A small robot arm pans on a servo, but the servo's bush shouldn't carry the arm's tipping moment alone. This part turns with the arm and rests on four fixed balls.

- Balls: 8 mm in diameter, below. Their distances from the pan axis are 30, 41, 41 and 50 mm. The nearest may press up with 44 N, the others with 33 N.
- Below, at the axis: a hub with a 25 mm face and a 7.85 mm spigot, 2.8 mm long, which must also enter the arm's bracket above.
- Above: the bracket's flat foot, 30 mm along the arm and 73 mm across it.
- Four M2 screws on a 16 mm circle pass through all three.
- Turns ±150° at up to 354°/s; dry, indoors.
- Keep within 60 mm of the axis.
- Made for 20 robots a year.

The farthest ball runs 50 mm from the axis, so the disc is 110 mm across and keeps 5 mm of metal outside that track.

It is laser-cut from 1.5 mm 5052 sheet. The spigot is 2.8 mm long, so this thickness leaves 1.3 mm of it to centre the bracket above. The bore is 8 mm, 0.15 mm more than the spigot, and the four holes are 2.3 mm for M2 screws.

Ahead of the bracket's foot the sheet is a cantilever. A ball at 50 mm with 33 N gives 33 × 35 = 1160 N mm. If only half of the 106 mm chord works, the stress is about 58 MPa, a third of what this sheet bears before it yields.

The disc is tumbled to take off burrs, which at the holes would keep it from lying flat between the hub and the bracket's foot, then anodised, which gives the track a harder skin. That skin is thin, and the balls will still mark the track. The 5052-H32 beneath has a Brinell hardness of about 60, or 590 MPa, so a steel ball at 44 N sinks in until it bears on 44 / 590 = 0.075 mm². This makes a groove about 0.3 mm wide and 0.003 mm deep: too shallow to tilt the arm noticeably, but it can crack the skin and deepen with use. A deep groove would leave the tipping moment to the servo's bush again, so the track is looked at whenever the robot is serviced. Once bare metal shows, the disc is turned over, as both faces are alike, and the balls are set to it afresh; when both faces are worn, it is replaced.

The part in build123d (millimetres):

```python
"""Turntable disc."""

from math import cos, radians, sin
from build123d import *

CLEAR_M2 = 2.3
HORN_PCD = 16
SHEET_T = 1.5
DISC_D = 110
DISC_BORE = 8
CUT = Mode.SUBTRACT


def bosses(axis, spots, d, span, mode=Mode.ADD):
    """Cylinders along "x", "y" or "z" over a span; a spot gives the other two coordinates."""
    k = "xyz".index(axis)
    with Locations(*[(*spot[:k], sum(span) / 2, *spot[k:]) for spot in spots]):
        Cylinder(d / 2, abs(span[1] - span[0]), rotation=((0, 90, 0), (90, 0, 0), (0, 0, 0))[k], mode=mode)


def holes(axis, spots, d, span=(-400, 400)):
    bosses(axis, spots, d, span, CUT)


def circle_of(d, count, start=0, centre=(0, 0)):
    return [(centre[0] + d / 2 * cos(radians(start + 360 * k / count)), centre[1] + d / 2 * sin(radians(start + 360 * k / count))) for k in range(count)]


ORIGIN = [(0, 0)]


def ring(outside, bore, high):
    with BuildPart() as p:
        bosses("z", ORIGIN, outside, (0, high))
        holes("z", ORIGIN, bore)
    return p.part


with BuildPart() as p:
    add(ring(DISC_D, DISC_BORE, SHEET_T))
    holes("z", circle_of(HORN_PCD, 4), CLEAR_M2)

result = p.part
```
